We need a small part that holds two sheets 12 mm apart, in two places on a mobile robot. Its datum is the top of the lower sheet.

Under the payload plate, the lower sheet is a 2 mm lid with a 7.2 mm hole, and a flat post head lies directly beneath it. Under the electronics tray, the lower sheet is a 1 mm flange on a 3 mm deck, both with 7.2 mm holes. An M4 screw runs right through everything in both places and clamps with up to 2 kN. The payload adds up to 80 N to each of the upper ones.

The part must stay on its hole by itself while the upper plate is lowered, and must never hold the lid off the post. Eight go into each robot, 480 a year.

One turned piece serves both places. A 7 mm spigot drops into the 7.2 mm hole and keeps the spacer there until the screw is in. It is 1.8 mm long, so it stops 0.2 mm short of the post under the 2 mm lid, and the clamp goes through the sheet. At the tray it passes the 1 mm flange and enters the deck by 0.8 mm, which also lines the two up.

The body is 10 mm across and 12 mm long, with a 4.5 mm hole for the screw. Its shoulder bears on the ring between 10 and 7.2 mm, 38 mm², so 2 kN gives 53 MPa, which aluminium sheet stands. The spigot's wall is 1.25 mm.

Drawn 6061 bar is turned, drilled and parted off in one run. A 0.3 mm chamfer on the spigot helps it find the hole.

The part in CadQuery (millimetres):

```python
"""Spacer. Its spigot stands in the sheet below z = 0."""

import cadquery as cq

CLEAR = {3: 3.4, 4: 4.5, 5: 5.5, 6: 6.6, 8: 8.4, 10: 10.2}
EASE = 0.3
SPACER_D = 10
SPACER_L = 12
SPACER_SPIGOT = (7, 1.8)

spigot, length = SPACER_SPIGOT
spacer = (
    cq.Workplane("XY")
    .circle(spigot / 2)
    .extrude(-length)
    .faces("<Z")
    .edges()
    .chamfer(EASE)
    .union(cq.Workplane("XY").circle(SPACER_D / 2).extrude(SPACER_L))
    .faces(">Z")
    .workplane(origin=(0, 0, SPACER_L))
    .hole(CLEAR[4])
)

result = spacer
```
